In a toy's gearbox this piece passes torque from a free-running PA6 gear to the crankshaft, and lets go when a child holds the legs. The steel shaft is a 3 mm hexagon with one flat 1.1 mm from the axis; measured from its 4.6 mm shoulder, the gear's face lies at 1.3 mm, the gear's back at 5.6 mm and the end of a spring collar at 8.8 mm. The gear has a 5.72 mm bore and four radial grooves with 30-degree flanks, 1.05 mm deep, a spring presses it on with up to 13 N, slip may take 90 mN m, and we need 100,000 a year.

The hub has to carry the gear, drive it through its grooves and set the distance to the collar, so I make it one moulding: a flange with a sleeve. Acetal slides well on the PA6 gear.

Four ramps, 1 mm high with 30-degree flanks, stand on the 13 mm flange. Without friction they would let go at 13 N x tan 30 x 4.35 mm = 33 mN m. Friction raises that, so the slip torque has to be tested.

The 5.6 mm sleeve is the gear's bearing. It runs 7.5 mm from the flange's face to the collar, which leaves the gear room to back off by the ramps' height. Its wall is still 0.9 mm over the hexagon's corners at the thin end. The keyed hole has 0.12 mm of clearance, so the hub slips on up to the shoulder.

The model, in FreeCAD:

```python
"""Clutch hub. Slips on over the flats; the spring's thrust goes into the shaft's shoulder.
The shoulder lies at Z = 4.8, and the sleeve points from there toward -Z."""

import math
import FreeCAD as App
import Part
from FreeCAD import Vector

LEAD_IN = 0.4
SLIP = 0.12
HEX = 3
KEY_FLAT = 1.1
CLUTCH_D, CLUTCH_Z, CLUTCH_SLEEVE, CLUTCH_SLEEVE_Z = 13, (3.5, 4.8), 5.6, -4
CLUTCH_TEETH, CLUTCH_RAMP, CLUTCH_TOOTH = 4, 30, (0.8, 1, 5.9)  # crest, height, reach


def polar(at, r, angle):
    return at[0] + r * math.cos(math.radians(angle)), at[1] + r * math.sin(math.radians(angle))


def peg(at, z0, z1, d, draft):
    """A round boss or hole of diameter d at z0 that narrows toward z1."""
    base, axis, high = Vector(*at, z0), Vector(0, 0, math.copysign(1, z1 - z0)), abs(z1 - z0)
    if draft:
        return Part.makeCone(d / 2, d / 2 - high * math.tan(math.radians(draft)), high, base, axis)
    return Part.makeCylinder(d / 2, high, base, axis)


def shaft_corners(more=0.0):
    """The crankshaft's hexagon, with its key flat toward Y."""
    corners = [polar((0, 0), (HEX + more) / math.sqrt(3), 60 * k) for k in range(6)]
    flat = KEY_FLAT + more / 2
    return [(x + math.copysign(y - flat, x) / math.sqrt(3), flat) if y > flat else (x, y) for x, y in corners]


def hex_hole(z0, z1, fit):
    """A seat on the crankshaft, with its lead-in at z0."""
    points = [Vector(x, y, z0) for x, y in shaft_corners(fit)]
    seat = Part.Face(Part.makePolygon(points + points[:1])).extrude(Vector(0, 0, z1 - z0))
    lead_in = peg((0, 0), z0, z0 + math.copysign(LEAD_IN, z1 - z0), HEX + 0.7, 45)
    return [seat, lead_in]


def clutch_teeth():
    """Radial ramps that ride out of their grooves when a leg is held."""
    crest, high, reach = CLUTCH_TOOTH
    z, root = CLUTCH_Z[0], crest + 2 * high / math.tan(math.radians(CLUTCH_RAMP))
    points = [Vector(0, -root / 2, z), Vector(0, -crest / 2, z - high), Vector(0, crest / 2, z - high), Vector(0, root / 2, z)]
    tooth = Part.Face(Part.makePolygon(points + points[:1])).extrude(Vector(reach, 0, 0))
    return [tooth.rotated(Vector(0, 0, 0), Vector(0, 0, 1), 360 * k / CLUTCH_TEETH) for k in range(CLUTCH_TEETH)]


hub = peg((0, 0), *CLUTCH_Z, CLUTCH_D, 0)
sleeve = peg((0, 0), CLUTCH_Z[0], CLUTCH_SLEEVE_Z, CLUTCH_SLEEVE, 0.6)
hub = hub.multiFuse([sleeve] + clutch_teeth()).removeSplitter()
for tool in hex_hole(CLUTCH_Z[1], CLUTCH_SLEEVE_Z, SLIP):
    hub = hub.cut(tool)

result = hub.removeSplitter()
Part.show(result)
```
